A pleated bellows covers the guideway on top of a welded steel beam. Design the fixed wall that holds its left end.

Take the beam's top face and centre line as datum. The beam is 200 mm wide, with 24 mm corner radii. The guideway plate on it is 190 mm wide and 30 mm high, and the wall stands against its end. The bellows ends in a flange 3 mm thick and 198 mm wide, reaching from 33 to 95 mm above the beam. It has two M4 threads 80 mm apart, 76 mm above the beam, and must be screwed on from outside, because its inside is closed once fitted. The only load is the pull of the cloth as the carriage moves away at up to 1 m/s. Metal dust is always present. Yearly need: 120.

The bellows pulls lightly and square to the wall, so a plain upright plate is enough. It is 3 mm S235, laser-cut and welded to the beam's top, where the flat between the corner radii gives 152 mm of seam.

The plate is 180 mm wide and 93 mm high. It backs the flange almost to its edges: 9 mm short at each side and 2 mm at the top, so no edge stands proud of the bellows. It also closes the end of the guideway below the flange.

Two 4.5 mm holes, 80 mm apart and 76 mm above the beam, let M4 screws pass from outside into the flange's threads. The bellows can then be changed without reaching inside. There are no folds: the flange stiffens the plate where the screws pull.

The part in CadQuery (millimetres):

```python
"""Way end, drawn lying flat: x runs across the beam, y is up and z is the plate's thickness.

The origin is the machine's, not the beam's: the beam's centre line is at x = 603 and its top face at y = 1123.
"""

import cadquery as cq

WALL = 3
BULKHEAD_Y = 500
POST = 200
BEAM_FRONT = BULKHEAD_Y + WALL
BEAM_TOP = 1123
BEAM_Y = BEAM_FRONT + POST / 2
END_TOP = 1216
FLANGE_SCREW_Z = 1199
END_FLANGE_PITCH = 80
WAY_END_W = 180
THREAD = {3: (0.5, 3.4, 6.5, 5.5, 2.5), 4: (0.7, 4.5, 8, 7, 3), 5: (0.8, 5.5, 9.5, 8.5, 4), 6: (1, 6.6, 11, 10, 5), 8: (1.25, 9, 14, 13, 6), 12: (1.75, 13.5, 20, 18, 10), 20: (2.5, 22, 32, 30, 17)}

END_FLANGE_SCREWS = [(BEAM_Y + s * END_FLANGE_PITCH / 2, FLANGE_SCREW_Z) for s in (-1, 1)]

plate = (
    cq.Workplane("XY")
    .center(BEAM_Y, (BEAM_TOP + END_TOP) / 2)
    .rect(WAY_END_W, END_TOP - BEAM_TOP)
    .extrude(WALL)
)
screw_holes = (
    cq.Workplane("XY")
    .pushPoints(END_FLANGE_SCREWS)
    .circle(THREAD[4][1] / 2)
    .extrude(WALL)
)

result = plate.cut(screw_holes)
```
